Eight axes of a mask aligner are driven by stepper motors whose shafts are lead screws. Each motor needs a bracket that stands on a flat aluminium plate, at least 12 mm thick.

Measure from this plate and from the motor's front face. The screw's axis runs 22 mm above the plate. The motor is a NEMA 17: 42.3 mm square, with a 22 mm pilot, 2 mm high, and four M3 threads, 4.5 mm deep, on a 31 mm square. Its body lies behind the front face, and the 8 mm screw runs forward.

A limit switch begins 32 mm in front of the face. On one side, the edge of a moving plate passes 25 mm from the axis. The screw pushes and pulls with up to 200 N. The room is clean, at 18 to 24 °C. We build 400 of these a year.

The motor's body hangs only 0.85 mm above the plate, so the foot has to run forward, under the screw. I mill an angle from 6061-T6 and anodise it. It is 44 mm wide, 3 mm clear of the moving plate, and its foot ends at 30 mm, 2 mm before the switch.

The upright is 8 mm thick. An M3 x 12 screw then takes 4 mm of the motor's 4.5 mm thread. A 22.1 mm bore centres the pilot.

The lower motor screws sit 6.5 mm above the plate, and their heads would hit an 8 mm foot. I thin the foot to 2.5 mm on both flanks and keep a rib, 23 mm wide and 8 mm thick, for two M4 screws.

The thrust gives 200 N x 22 mm = 4,400 N mm. The two screw holes leave 14 mm of the rib's 23 mm width, or 149 mm³, so the stress is about 30 MPa.

The model, in FreeCAD:

```python
"""Motor bracket."""

import FreeCAD as App
import Part
from FreeCAD import Vector

UP = Vector(0, 0, 1)
RIGHT = Vector(1, 0, 0)
BACK = Vector(0, 1, 0)
SIDES = (-1, 1)
CLEARANCE = {3: 3.4, 4: 4.5, 5: 5.5, 6: 6.6, 8: 9, 12: 13.5}

MOTOR_PILOT = 22
MOTOR_HOLES = [(y, z) for y in (-15.5, 15.5) for z in (-15.5, 15.5)]
FEED_H = 22
BRACKET_X, BRACKET_Y, BRACKET_Z, BRACKET_T = 30, 2 * FEED_H, 2 * FEED_H, 8
BRACKET_SCREWS = [(23, -7.5), (23, 7.5)]

outline = [(0, 0), (BRACKET_X, 0), (BRACKET_X, BRACKET_T), (BRACKET_T, BRACKET_T), (BRACKET_T, BRACKET_Z), (0, BRACKET_Z)]
points = [Vector(x, -BRACKET_Y / 2, z) for x, z in outline]
part = Part.Face(Part.makePolygon(points + points[:1])).extrude(BACK * BRACKET_Y)

pockets = []
for side in SIDES:  # room for the motor's lower screws
    y0, y1 = sorted((side * 11.5, side * BRACKET_Y))
    pocket = Part.makeBox(BRACKET_X - BRACKET_T, y1 - y0, FEED_H - 2.5, Vector(BRACKET_T, y0, 2.5))
    along_x = [e for e in pocket.Edges if e.BoundBox.YLength < 0.01 and e.BoundBox.ZLength < 0.01]
    pockets.append(pocket.makeFillet(3.5, along_x))
part = part.cut(pockets).removeSplitter()

bores = [Part.makeCylinder((MOTOR_PILOT + 0.1) / 2, BRACKET_T, Vector(0, 0, FEED_H), RIGHT)]
for y, z in MOTOR_HOLES:
    bores.append(Part.makeCylinder(CLEARANCE[3] / 2, BRACKET_T, Vector(0, y, FEED_H + z), RIGHT))
for x, y in BRACKET_SCREWS:
    bores.append(Part.makeCylinder(CLEARANCE[4] / 2, BRACKET_T, Vector(x, y, 0), UP))

result = part.cut(bores).removeSplitter()
Part.show(result)
```
